This panel closes one face of a tetrahedral robot's core and carries a circuit board inside. Measure from the panel's centre on its outer face, which lies 44 mm from the core's centre.

At 0, 120 and 240° it hinges on a corner piece. Each hinge has an M3 x 30 bolt, 69.5 mm out and 4 mm in from the outer face, through a pair of lugs 19.8 mm over their outer faces. The bolt must clamp those lugs. Between the hinges, three more panels, also 44 mm from the core's centre, meet this one at 70.53°.

The board is 1.6 mm thick, with its underside 8 mm in from the outer face. M3 x 6 screws hold it 37 mm out, at 60, 180 and 300°. A fall puts about 150 N on any one hinge. The outer face is on show. We need six a year.

Three hinges, a board and a visible face suit a flat PLA print with its outer face on the bed, where it comes out smooth. The plate is 3 mm thick.

Each hinge has two 5 mm knuckles, 20 mm apart, so the lugs have 0.1 mm a side. The far knuckle takes a threaded insert from outside, against a step. The bolt draws on that step and clamps the lugs, so the insert does not hold by its knurls alone. A gusset starts 12 mm inboard of each bolt and spreads its load into the plate.

The inner corner of each long edge is bevelled at 35.26°, half the angle between panels, which leaves a 0.3 mm seam. Three bosses, 5 mm high, bring the board to its 8 mm. Their holes take M3 inserts 4 mm long and are 5.5 mm deep, so the screws' ends, 4.4 mm below the board, do not bottom.

The part in build123d (millimetres):

```python
"""Core panel."""

import math
from build123d import *

M3_CLEAR = 3.4
INSERT_D = 4
INSERT_L = 4
LEAD_IN = 0.5
PANEL_OUT = 44  # core centre to the outer face
PANEL_T = 3
PANEL_LONG = 59.5  # panel centre to a long edge
PANEL_SHORT = 64.5  # panel centre to a short edge; the head of a neighbouring panel's hinge bolt passes over it
SEAM = 0.3  # between the mitres of two panels
KNUCKLE_AT = 69.5  # panel centre to a hinge bolt
KNUCKLE_D, KNUCKLE_T, KNUCKLE_SPAN = 8, 5, 30
KNUCKLE_ROOT = 12  # how far its gusset runs back on to the panel
BOSS_AT, BOSS_D, BOSS_H = 37, 9, 5  # three bosses carry a board
HALF_ANGLE = math.asin(1 / math.sqrt(3))  # of a panel's mitre: half the angle between two panels
BOARD_AT = PANEL_T + BOSS_H
UP = (Align.CENTER, Align.CENTER, Align.MIN)


def six_sided(long, short):
    """A triangle with its tips cut off; one short edge faces +x."""
    with BuildSketch() as outline:
        RegularPolygon(long, 3, major_radius=False)
        RegularPolygon(short, 3, major_radius=False, rotation=180, mode=Mode.INTERSECT)
    return outline.sketch


def pair(profile, span, thickness, bore, at):
    """Two lugs of one profile (drawn in XZ), span over their outer faces, bored in line at (x, z). Their edges and the mouths of their holes lead in."""
    with BuildPart() as lugs:
        with BuildSketch(Plane.XZ.offset(-span / 2), Plane.XZ.offset(span / 2 - thickness)):
            add(profile)
            with Locations(at):
                Circle(bore / 2, mode=Mode.SUBTRACT)
        extrude(amount=thickness)
        chamfer(lugs.faces().filter_by(Plane.XZ).edges(), LEAD_IN)
    return lugs.part


def bare_panel():
    """Outer face on z = 0, the core's inside toward +z; two hinge knuckles on each short edge."""
    r = KNUCKLE_D / 2
    with BuildSketch() as knuckle:
        with Locations((KNUCKLE_AT, r)):
            Circle(r)
        Polygon((KNUCKLE_AT - KNUCKLE_ROOT, 0), (KNUCKLE_AT + r * math.tan(math.pi / 8), 0), (KNUCKLE_AT + r * math.sqrt(0.5), r - r * math.sqrt(0.5)),
                (KNUCKLE_AT, KNUCKLE_D), (KNUCKLE_AT - r, KNUCKLE_D), (KNUCKLE_AT - KNUCKLE_ROOT, PANEL_T), align=None)
    knuckles = pair(knuckle.sketch, KNUCKLE_SPAN, KNUCKLE_T, M3_CLEAR, (KNUCKLE_AT, r))
    with BuildPart() as hinge:  # the bolt is pushed through and draws an insert in the far knuckle against a step: eight turns clamp the lugs
        add(knuckles)
        with Locations(Location((KNUCKLE_AT, KNUCKLE_SPAN / 2, r), (90, 0, 0))):
            Cylinder(INSERT_D / 2, INSERT_L, align=UP, mode=Mode.SUBTRACT)
    mitre = PANEL_LONG - ((PANEL_OUT - PANEL_T) / math.tan(HALF_ANGLE) - SEAM / 2 / math.sin(HALF_ANGLE))
    with BuildPart() as bevel:
        with BuildSketch(Plane.XZ):
            Polygon((-PANEL_LONG, PANEL_T - mitre * math.tan(HALF_ANGLE)), (mitre - PANEL_LONG, PANEL_T), (-PANEL_LONG, PANEL_T), align=None)
        extrude(amount=PANEL_LONG, both=True)
    with BuildPart() as panel:
        extrude(six_sided(PANEL_LONG, PANEL_SHORT), PANEL_T)
        with PolarLocations(0, 3):
            add(bevel.part, mode=Mode.SUBTRACT)
            add(hinge.part)
    return panel.part


plain = bare_panel()
with BuildPart() as panel:
    add(plain)
    with Locations((0, 0, PANEL_T)), PolarLocations(BOSS_AT, 3, 60):
        Cylinder(BOSS_D / 2, BOSS_H, align=UP)
    with Locations((0, 0, BOARD_AT)), PolarLocations(BOSS_AT, 3, 60):
        Hole(INSERT_D / 2, INSERT_L + 1.5)

result = panel.part
```
